A drone's battery hatch needs something to close on. Please design the flange inside the opening; we build 150 aircraft a year.

Datum: x aft from the nose, z from the ground, y from the centre plane. The opening's sill starts at x 103, z 269, and runs 392 mm aft, rising 10.5°. Seen from the side, the opening's front edge leans 2° forward and its rear edge 24° aft, both from square to the sill; its lower corners have a radius of 24. The fuselage outside is 73 half wide with its crown at z 335 at x 110; 106 and 374 at x 220; 125 and 398 at x 380. Its skin and the hatch are 1.2 thick.

Batteries lift straight out between x 228 and 463, two abreast, 184 wide in all. Hands follow them. Three M4 screws hold the hatch: at x 205 on the centre, and at x 480, 58 to each side. Each goes through a 0.8 mm nylon stop, so that it can't crush the seal, into a nut plate 14 across that is bonded under the flange. At the front screw a tied arch of 3 mm plywood is bonded under the flange too, and reaches down to both sills. A foam seal, 5 wide and 1.5 thick, should be squeezed to 1.1. Seal and air push the hatch up with some 200 N.

The flange has to follow the fuselage's double curve at an even distance, or the seal leaks. Polycarbonate sheet formed over a plug does that, and a router cuts the openings.

It is 1.0 mm thick and lies 1.1 mm under the skin, hung on tape of that thickness. That same gap squeezes the 1.5 mm seal by 27%. It laps 8 mm below the sill to give the tape its width.

One large opening, 255 mm along the sill, lets the batteries and their handles out. A smaller one ahead of it opens the nose. Between them a 20 mm band crosses the crown for the front screw. Alone, 1.0 mm sheet would bend up under that screw's pull and let the hatch lift, so the plywood arch under the band takes the pull to both sills; the flange mustn't be used without it. The two rear screws sit in the corners behind the large opening. The holes are 4.5 mm, free on the M4 screws.

The steep sides would end in a sharp edge where hands reach in, so they are milled level 7 mm above the sill.

The part in FreeCAD (millimetres):

```python
"""Front hatch rim."""

import math

import FreeCAD as App
import Part
from FreeCAD import Vector

LENGTH = 1830
HULL = ((3, 249, 233, 8), (15, 264, 225, 19), (45, 292, 208, 40), (110, 335, 182, 73), (220, 374, 158, 106), (380, 398, 144, 125), (560, 400, 148, 125),
        (740, 387, 163, 112), (930, 366, 182, 92), (1100, 348, 199, 75), (1255, 335, 211, 62), (1450, 322, 224, 48), (1650, 313, 234, 39), (LENGTH, 309, 239, 35))
OVAL = ((0, 1), (0.68, 1), (1.26, 0.66), (1.26, -0.66), (0.68, -1), (0, -1))  # poles of half a section, in half widths and half heights
HULL_WALL = 1.2
FRONT_HATCH = ((103, 269), 10.5, 392)
RIM_GAP, RIM_WALL, RIM_LAP, RIM_LIP = 1.1, 1.0, 8, 7  # a rim hangs on structural tape, which leaves this room for the seal
RIM_WAYS = ((30, 108), (128, 383))  # the ways in through the rim, along its sill
FRONT_HATCH_SCREWS = ((205, 0), (480, 58), (480, -58))  # x, distance to the left


def fair(rows, per):
    """Rows at `per` steps between each two given ones, on a natural spline through them."""
    steps = [math.dist(a[:4], b[:4]) ** 0.7 for a, b in zip(rows, rows[1:])]
    columns = []
    for v in zip(*rows):
        bend, carry = [0.0] * len(v), [0.0] * len(v)
        for i in range(1, len(v) - 1):
            a, b = steps[i - 1], steps[i]
            pivot = 2 * (a + b) - a * carry[i - 1]
            carry[i], bend[i] = b / pivot, (6 * ((v[i + 1] - v[i]) / b - (v[i] - v[i - 1]) / a) - a * bend[i - 1]) / pivot
        for i in range(len(v) - 2, 0, -1):
            bend[i] -= carry[i] * bend[i + 1]
        columns.append([(1 - t) * v[i] + t * v[i + 1] + h * h / 6 * (((1 - t) ** 3 - 1 + t) * bend[i] + (t ** 3 - t) * bend[i + 1]) for i, h in enumerate(steps) for t in (k / per for k in range(per))] + [v[-1]])
    return list(zip(*columns))


def between(rows, x):
    """The row at x, on a straight line between its neighbours or on from the last two."""
    i = min(max(sum(r[0] <= x for r in rows) - 1, 0), len(rows) - 2)
    t = (x - rows[i][0]) / (rows[i + 1][0] - rows[i][0])
    return tuple(a + (b - a) * t for a, b in zip(rows[i], rows[i + 1]))


def lines(rows, inset=0.0):
    """Close rows (station, upper edge, lower edge, half width) of the surface that lies `inset` inside a body."""
    fine, out = fair(rows, 24), []
    for k, (x, top, bottom, half) in enumerate(fine):
        a, b = fine[max(k - 1, 0)], fine[min(k + 1, len(fine) - 1)]
        slopes = [way * (b[i] - a[i]) / (b[0] - a[0]) for i, way in ((1, 1), (2, -1), (3, 1))]
        lean = math.sin((math.atan(slopes[0]) + math.atan(slopes[1])) / 4 + math.atan(slopes[2]) / 2)
        up, down, side = (inset * min(math.hypot(1, s) - s * lean, 1.5) for s in slopes)
        out.append((x + inset * lean, top - up, bottom + down, half - side))
    return out


def bezier(poles):
    curve = Part.BezierCurve()
    curve.setPoles([Vector(*p) for p in poles])
    return curve


def oval(row):
    """Poles of the left half of a section, from the crown to the keel."""
    x, top, bottom, half = row
    return [(x, -u * half, (top + bottom) / 2 + v * (top - bottom) / 2) for u, v in OVAL]


def whole_hull(inset, start, end):
    """Both sides of the fuselage over a stretch of its length."""
    sections = [oval(r) for r in lines(HULL, inset)[::8] if start - 70 < r[0] < end + 70 and r[0] > 20]
    wires = [Part.Wire([bezier(s).toShape(), bezier([(x, -y, z) for x, y, z in s[::-1]]).toShape()]) for s in sections]
    return Part.makeLoft(wires, True, False, False, 8)


def on_body(rows, x, y):
    """The point of a body's upper left side at x and a distance y from the middle."""
    curve = bezier(oval(between(lines(rows), x)))
    lo, hi = 0.0, 0.5
    for _ in range(40):
        t = (lo + hi) / 2
        p = curve.value(t)
        lo, hi = (t, hi) if -p.y < y else (lo, t)
    return p


def hull_seat(x, y):
    """A point on the fuselage's skin and the normal there, y to the left."""
    side = abs(y)
    p = on_body(HULL, x, side)
    aft = on_body(HULL, x + 1, side) - on_body(HULL, x - 1, side)
    if side == 0:
        across = Vector(0, 1, 0)
    else:
        across = on_body(HULL, x, side + 0.5) - on_body(HULL, x, side - 0.5)
    normal = aft.cross(across)
    normal.normalize()
    if y < 0:
        p, normal = Vector(p.x, -p.y, p.z), Vector(normal.x, -normal.y, normal.z)
    return p, normal


def bore(place, d, depth=12):
    """A round hole both ways from a seat."""
    p, normal = place
    return Part.makeCylinder(d / 2, 2 * depth, p - normal * depth, normal)


def hatch_plane(hatch):
    """On a hatch's sill at its front end: x along the sill, z outward."""
    (x, z), rise = hatch[:2]
    return App.Placement(Vector(x, 0, z), App.Rotation(Vector(0, 1, 0), -rise))


def hatch_stretch(hatch):
    return hatch[0][0] - 12, hatch[0][0] + hatch[2] + 30


def hull_layer(hatch, outer, inner, within):
    """The layer of the hull between two insets, in a hatch's own frame, as far as it lies within a shape."""
    start, end = hatch_stretch(hatch)
    own = hatch_plane(hatch).inverse().toMatrix()
    return whole_hull(outer, start, end).transformed(own).common(within).cut(whole_hull(inner, start, end).transformed(own))


def hatch_holes(hatch, seats):
    own = hatch_plane(hatch).inverse().toMatrix()
    return [bore(seat, 4.5).transformed(own) for seat in seats]


def rim_box(hatch):
    """Front end, rear end and lower edge of the flange under a hatch."""
    return -10, hatch[2] + 36, -RIM_LAP


def rim_openings():
    """The front rim has one band across it, ahead of the packs' way, for its front screw.

    Its steep sides are milled level, so that no sharp edge meets the hand.
    """
    return [Part.makeBox(end - start, 400, 200, Vector(start, -200, RIM_LIP)) for start, end in RIM_WAYS]


hatch = FRONT_HATCH

start, end, low = rim_box(hatch)
within = Part.makeBox(end - start, 400, 200 - low, Vector(start, -200, low))
rim = hull_layer(hatch, HULL_WALL + RIM_GAP, HULL_WALL + RIM_GAP + RIM_WALL, within)
for tool in rim_openings() + hatch_holes(hatch, [hull_seat(x, y) for x, y in FRONT_HATCH_SCREWS]):
    rim = rim.cut(tool)

result = rim
Part.show(result)
```
